We need the piece that ties a driverless vehicle's contact bumper to its steel floor plate, one at each end, 240 a year. Measure from the vehicle's middle at floor level, with y toward that end.

The floor plate lies 25 to 33 mm up. Its edge is straight at x = ±412, has 102 mm corners, and crosses the end on a 2,492 mm radius that reaches y = 467. The bumper's back is 14 mm high, 33 to 47 mm up, and runs 10 mm outside that edge, ending at y = 318 on both sides. Its M4 screws enter square to it, 40 mm up, at x = 0 and ±261.5 and on the sides at y = 330. Each bumper has one 3 mm lead, which comes in at y = 308, 40 mm up, on the same side of the vehicle at both ends.

The body's skirt ends 50 mm up, but hangs lower behind y = 297. A stalled vehicle pushes with 1.4 kN. Indoor use.

The bumper needs a continuous back that follows the plate's edge 10 mm outside it. A flat bar of S235, 10 mm thick and 20 mm high, fills that gap exactly, so one bar bent the easy way makes the whole piece and no brackets are needed. Its inner face meets the plate's edge and is welded there.

The bar stands from 27 to 47 mm up. Its top is level with the bumper's back and 3 mm under the skirt, and its foot stays 2 mm above the plate's underside. The push comes 10 mm above the middle of the joint, so 1.4 kN gives only 14 N m there.

Ten millimetres also give the five M4 screws a full thread, so they need no nuts. A 6 mm hole passes the lead, and there is one in each side so that the same part serves both ends. The bar ends at y = 298, just clear of the lower skirt.

The part in build123d (millimetres):

```python
"""Bumper beam. The origin is the vehicle's middle at floor level, but the beam is drawn at the -y end, so the brief's y is -y here."""

import math
from build123d import *

WIDTH = 840
LENGTH = 950
END_R, CORNER_R = 2500, 110
BUMPER_Z = 40
BUMPER_END = 298
BUMPER_CAP = 20
RAIL_H = 14
RAIL_SCREW_ANGLES, BUMPER_PORT = (-6, 0, 6), 6
BEAM_T, BEAM_H = 10, 20  # each bumper sits on a steel beam of the frame
BASE_INSET = 8
BEAM_FACE, BEAM_Z = BASE_INSET - BEAM_T, BUMPER_Z + (RAIL_H - BEAM_H) / 2
UNDER = (Align.CENTER, Align.CENTER, Align.MAX)
CUT = Mode.SUBTRACT
UP = (0, 0, 1)


def level(z):
    return Plane.XY.offset(z)


def holes(spots, d, depth, face):
    """Plain holes, from a face into the part being built."""
    with Locations(face), Locations(*spots):
        Cylinder(d / 2, depth, align=UNDER, mode=CUT)


def plan(inset=0, z=0):
    with BuildSketch(level(z)) as s:
        Rectangle(WIDTH - 2 * inset, 2 * LENGTH)
        for k in (1, -1):
            with Locations((0, k * (LENGTH / 2 - END_R))):
                Circle(END_R - inset, mode=Mode.INTERSECT)
        fillet(s.vertices(), CORNER_R - inset)
    return s.sketch


def beam_side(s, y, out=0):
    return Plane((s * (WIDTH / 2 - BEAM_FACE + out), -y, BUMPER_Z), x_dir=UP, z_dir=(s, 0, 0))


def rail_screws(out=0):
    """The faces at which the front bumper's screws enter, a given distance outside its beam."""
    faces = []
    for a in RAIL_SCREW_ANGLES:
        way = Vector(math.sin(math.radians(a)), -math.cos(math.radians(a)), 0)
        faces.append(Plane(Vector(0, END_R - LENGTH / 2, BUMPER_Z) + way * (END_R - BEAM_FACE + out), x_dir=UP, z_dir=way))
    return faces + [beam_side(s, BUMPER_END + BUMPER_CAP + 12, out) for s in (1, -1)]


CAP_Y = BUMPER_END + BUMPER_CAP / 2  # where the bumper's lead passes through the beam


def wrap(out0, out1, height, end, z=BUMPER_Z):
    """A band round the vehicle's -y end, between two distances from the beam's outer face."""
    with BuildSketch(level(z - height / 2)) as s:
        add(plan(BEAM_FACE - out1))
        add(plan(BEAM_FACE - out0), mode=CUT)
        split(bisect_by=Plane.XZ.offset(end))
    return s.sketch


with BuildPart() as p:
    extrude(wrap(-BEAM_T, 0, BEAM_H, BUMPER_END, BEAM_Z), BEAM_H, dir=UP)
    for face in rail_screws(1):
        holes([(0, 0)], 4, BEAM_T + 2, face)
    for s in (1, -1):
        holes([(0, 0)], BUMPER_PORT, BEAM_T, beam_side(s, CAP_Y))

result = p.part
```
